Oil must stay in where a tilting shaft comes out through its housing's end plate. Design the hub that fits on the shaft's tail and gives the lip seal something to run on.

Take the shaft's end face as zero, outwards positive. The tail is 54.96 mm in diameter, with a 20 mm through bore that must stay open and four M5 threads on a 45 circle. The seal is 70 × 90 × 10 and its lip runs at +8. The end plate's bore is 71 and its outer face lies at +16; don't stand out more than 5 mm beyond it. Inside, screw heads turning with the shaft begin at −17.

The hub goes on last, from outside. It carries only seal drag, in oil on one side and coolant on the other. 300 a year.

A cup over the tail does it: 70 mm outside, 31 mm long, reaching 14 mm over the shaft and ending 3 mm short of the screw heads. It stands 1 mm out of the end plate.

I turn it from 42CrMo4 because the lip would wear a soft land; the band under the lip is induction hardened and ground. As a separate piece it can be changed from outside when worn, with the shaft left in place.

Oil could also creep along the tail, so the bore has a groove for a 2 mm O-ring. Its root is 58 mm, which leaves 1.52 mm for the cord, a 24% squeeze.

The four M5 heads sink 12.5 mm into the 17 mm end, so ordinary 12 mm screws still get 7.5 mm of thread. Four M5 threads on a 48 circle sit between them. Both rims are chamfered 1 mm to lead into the seal.

The model, in build123d:

```python
"""Centre hub. Goes on last, as it partly covers the screw heads inside, and carries the seal's land.

The shaft's end face lies at z = -70 here, and outwards is -Z.
"""

from math import cos, radians, sin
from build123d import *

G18, G14 = 9.73, 13.16  # ISO 228 G1/8 and G1/4
PITCH = {5: 0.8, 6: 1, 8: 1.25, 10: 1.5, G18: 0.907, G14: 1.337}
CORE = {5: 4.2, 6: 5, 8: 6.8, 10: 8.5, G18: 8.8, G14: 11.8}
TAP_DEPTH = {5: 10, 6: 14, 8: 19, 10: 21, G18: 9, G14: 13}
CLEAR, SINK = {5: 5.5, 6: 6.6, 8: 9, 10: 11}, {5: (10, 5.5), 6: (11, 6.5), 10: (18, 11)}
BACK = -86
TAIL = BACK - 1
TAIL_D = 55
BOSS_D, BOSS_FLOOR, BOSS_END, BOSS_RING_Z, BOSS_SINK = 70, -70, -56, -63, 12.5  # centre hub on the tilt shaft
SHAFT_BORE = 20


def polar(r, angle):
    return r * cos(radians(angle)), r * sin(radians(angle))


def circle_of(d, count, start=0):
    return [polar(d / 2, start + 360 * i / count) for i in range(count)]


HUB_LARGE, HUB_SMALL = circle_of(45, 4, 18), circle_of(48, 4, 45)
UP, DOWN = [(Align.CENTER, Align.CENTER, end) for end in (Align.MIN, Align.MAX)]


def section(*corners):
    """Half section of a turned piece; each corner is (diameter, z) or (diameter, z, chamfer)."""
    with BuildSketch() as half:
        Polygon(*[(d / 2, z) for d, z, *_ in corners], align=None)
        for d, z, size in [c for c in corners if len(c) == 3]:
            chamfer(half.vertices().sort_by_distance((d / 2, z))[0], size)
    return Plane.XZ * half.face()


def groove(d, root, start, end):
    return (d, start), (root, start), (root, end), (d, end)


def at(points, z=0, frame=Pos()):
    return [frame * Pos(x, y, z) for x, y in points]


def under(points, z):
    return [place * Rot(X=180) for place in at(points, z)]


def drill(places, d, depth):
    with Locations(*places):
        Cylinder(d / 2, depth, align=DOWN, mode=Mode.SUBTRACT)


def core_depth(d, depth):
    return depth + 3 * PITCH[d]


def tap(places, d, depth=None):
    drill(places, d, depth or TAP_DEPTH[d])
    drill(places, CORE[d], core_depth(d, depth or TAP_DEPTH[d]))


def counterbore(places, d, through, depth=None):
    drill(places, CLEAR[d], through)
    drill(places, SINK[d][0], depth or SINK[d][1])


with BuildPart() as hub:
    revolve(section((SHAFT_BORE, TAIL, 1), (BOSS_D, TAIL, 1), (BOSS_D, BOSS_END, 1), (TAIL_D, BOSS_END, 0.5),
                    *groove(TAIL_D, TAIL_D + 3, BOSS_RING_Z + 1.4, BOSS_RING_Z - 1.4), (TAIL_D, BOSS_FLOOR), (SHAFT_BORE, BOSS_FLOOR)))
    counterbore(under(HUB_LARGE, TAIL), 5, BOSS_FLOOR - TAIL, BOSS_SINK)
    tap(under(HUB_SMALL, TAIL), 5)

result = hub.part
```
